Turns an actuator's gear torque into thrust: 1.1 N m for 750 N both ways, 3.6 N m and 2,500 N in a jam. Datum: the front face of its thrust bearing, z toward the gears, mm.

- Thrust bearing: bore 8, z 0 to 11. Then a 2 mm spacer and an M8 x 1 nut, 4 thick, which clamp its inner ring.
- Output gear: z 17.6 to 27.1, bore 6.5 with a flat 2.6 from the axis. A size 5 E-clip holds it, with its groove from z 27.35.
- Tail bearing: bore 5, z 29.5 to 34.5.
- Drive nut: Tr12 x 3 right hand, 17 long. Its rear face travels from z -5.7 to -155.7, and 4 further at either end before a hard stop.
- At the front end: a loose plastic ring, bore 6.15, 3 thick, and a size 5 E-clip. The rod round it has a 16 bore.

30,000 a year; greased and sealed in.

The thread wants a hard, smooth flank and the collar wants unbroken grain, so the collar is headed from 42CrMo4 wire and the thread rolled. Only the ends are turned, and one flat is milled.

The 12 mm collar, 1.7 mm thick, takes the push on the bearing's inner ring; the M8 nut takes the pull. The thinnest section in that pull, the 6.7 mm relief in front of the M8 thread, sees 2,500 / 35.3 = 71 MPa of tension. The gear's 3.6 N m passes through it too, and adds 16 x 3,600 / (π x 6.7³) = 61 MPa of shear. Together that is √(71² + 3 x 61²) = 127 MPa, about a third of the 400 MPa or so at which 42CrMo4 yields even when annealed. The lead thread is 170 mm long, for the travel, the nut and the front hard stop. As a column on its 8.5 mm root it buckles near 18 kN.

Behind the collar the diameters step down, 8, 6.4, then 5 mm, so bearing, nut, gear and tail bearing all go on from the rear. The gear drives through a flat 2.5 mm from the axis, which needs no key. A 6 mm pin at the front carries the ring and its clip.

The model, in build123d:

```python
"""Lead screw. Z runs toward the gears; the thrust bearing's front face, the brief's z 0, lies at z -14.1 here."""

import math
from functools import cache
from build123d import *

STROKE = 150
OVERRUN = 4  # from each end of the stroke to the hard stop
LEAD_IN = 0.3


def slope(angle):
    return math.tan(math.radians(angle))


FLOOR_AT = -2
MAIN_BEARING, TAIL_BEARING = (8, 22, 11), (5, 11, 5)
TAIL_JOURNAL_D = TAIL_BEARING[0] + 0.006  # with js6, a light press fit
CIRCLIP_GROOVE_W = 1.1
MAIN_BEARING_AT = FLOOR_AT - CIRCLIP_GROOVE_W - MAIN_BEARING[2]
BOSS_AT = -15.8
TAIL_BEARING_AT = 15.4
SCREW_D, LEAD, FLANK_ANGLE = 12, 3, 30
SCREW_ROOT_D = 8.5
THREAD_PLAY = 0.15
SCREW_RELIEF_D, SCREW_RELIEF_L = 8.3, 5
NUT_L = 17
NUT_AT = BOSS_AT - OVERRUN - STROKE
THREAD_END_AT = NUT_AT - NUT_L - OVERRUN
PIN_END_D, PIN_END_L = 6, 6
CLIP_GROOVE_D = 5
CLIP_GROOVE_W = 0.75
CLIP_PLAY = 0.25
TIP_GUIDE_T = 3
LOCK_RELIEF_D, LOCK_RELIEF_L, LOCK_THREAD_AT = 6.7, 1.6, -1.5
GEAR_SEAT_D, GEAR_SEAT_AT, GEAR_FLAT, GEAR_SEAT_PLAY = 6.5, 3.5, 2.5, 0.1
SHIM_T = 0.5
LAYER_GAP = 0.8
FIRST_WHEEL_W = 2.7
SECOND_WHEEL_W = 3.2
FIRST_AT = SHIM_T
SECOND_AT = FIRST_AT + FIRST_WHEEL_W + LAYER_GAP
OUTPUT_AT = SECOND_AT + SECOND_WHEEL_W + LAYER_GAP
OUTPUT_W = 5
CLIP_AT = OUTPUT_AT + OUTPUT_W + CLIP_PLAY


def turned(*points):
    """A half section through (radius, z), to revolve about Z."""
    with BuildSketch(Plane.XZ) as section:
        with BuildLine():
            Polyline(*points, close=True)
        make_face()
    return section.sketch


def thread_grooves(first, turns):
    """One solid for each turn of the Tr12 x 3 groove, whose middle passes +X at station first."""
    width = lambda d: (LEAD + THREAD_PLAY) / 2 + (d - (SCREW_D - LEAD / 2)) * slope(FLANK_ANGLE / 2)
    section = turned(*[(d / 2, side * width(d) / 2) for d, side in ((SCREW_ROOT_D, -1), (SCREW_D + 0.6, -1), (SCREW_D + 0.6, 1), (SCREW_ROOT_D, 1))])
    turn = Solid.sweep(section.face(), Wire([Edge.make_helix(LEAD, LEAD, SCREW_D / 2)]), is_frenet=True)
    return [turn.moved(Location((0, 0, first + k * LEAD))) for k in range(turns)]


SCREW_FRONT_AT, SCREW_TAIL_AT = THREAD_END_AT - PIN_END_L, TAIL_BEARING_AT + TAIL_BEARING[2]
TIP_CLIP_AT = THREAD_END_AT - TIP_GUIDE_T - CLIP_PLAY - CLIP_GROOVE_W
THREAD_START_AT = BOSS_AT - SCREW_RELIEF_L
GROOVE_AT = THREAD_END_AT - LEAD  # where the screw's groove passes +X


@cache
def make_lead_screw():
    major, journal, gear_seat, tail, pin, clip = (d / 2 for d in (SCREW_D, MAIN_BEARING[0], GEAR_SEAT_D - GEAR_SEAT_PLAY, TAIL_JOURNAL_D, PIN_END_D, CLIP_GROOVE_D))
    relief, lock_relief = SCREW_RELIEF_D / 2, LOCK_RELIEF_D / 2
    with BuildPart() as screw:
        revolve(turned(
            (0, SCREW_FRONT_AT), (pin - LEAD_IN, SCREW_FRONT_AT), (pin, SCREW_FRONT_AT + LEAD_IN),
            (pin, TIP_CLIP_AT), (clip, TIP_CLIP_AT), (clip, TIP_CLIP_AT + CLIP_GROOVE_W), (pin, TIP_CLIP_AT + CLIP_GROOVE_W), (pin, THREAD_END_AT),
            (relief, THREAD_END_AT), (major, THREAD_END_AT + major - relief), (major, THREAD_START_AT), (relief, THREAD_START_AT), (relief, BOSS_AT), (major, BOSS_AT),
            (major, MAIN_BEARING_AT), (journal, MAIN_BEARING_AT), (journal, LOCK_THREAD_AT - LOCK_RELIEF_L), (lock_relief, LOCK_THREAD_AT - LOCK_RELIEF_L), (lock_relief, LOCK_THREAD_AT),
            (journal, LOCK_THREAD_AT), (journal, GEAR_SEAT_AT - 0.5), (journal - 0.5, GEAR_SEAT_AT), (gear_seat, GEAR_SEAT_AT),
            (gear_seat, CLIP_AT), (clip, CLIP_AT), (clip, CLIP_AT + CLIP_GROOVE_W), (gear_seat, CLIP_AT + CLIP_GROOVE_W), (gear_seat, TAIL_BEARING_AT - LEAD_IN), (gear_seat - LEAD_IN, TAIL_BEARING_AT),
            (tail, TAIL_BEARING_AT), (tail, SCREW_TAIL_AT - LEAD_IN), (tail - LEAD_IN, SCREW_TAIL_AT), (0, SCREW_TAIL_AT)))
        with Locations((GEAR_FLAT, 0, GEAR_SEAT_AT)):
            Box(GEAR_SEAT_D, GEAR_SEAT_D, TAIL_BEARING_AT - GEAR_SEAT_AT, align=(Align.MIN, Align.CENTER, Align.MIN), mode=Mode.SUBTRACT)
        grooves = thread_grooves(GROOVE_AT, int((THREAD_START_AT - GROOVE_AT) // LEAD) + 1)
        for alternate in (grooves[::2], grooves[1::2]):
            add(alternate, mode=Mode.SUBTRACT)
    return screw.part


result = make_lead_screw()
```
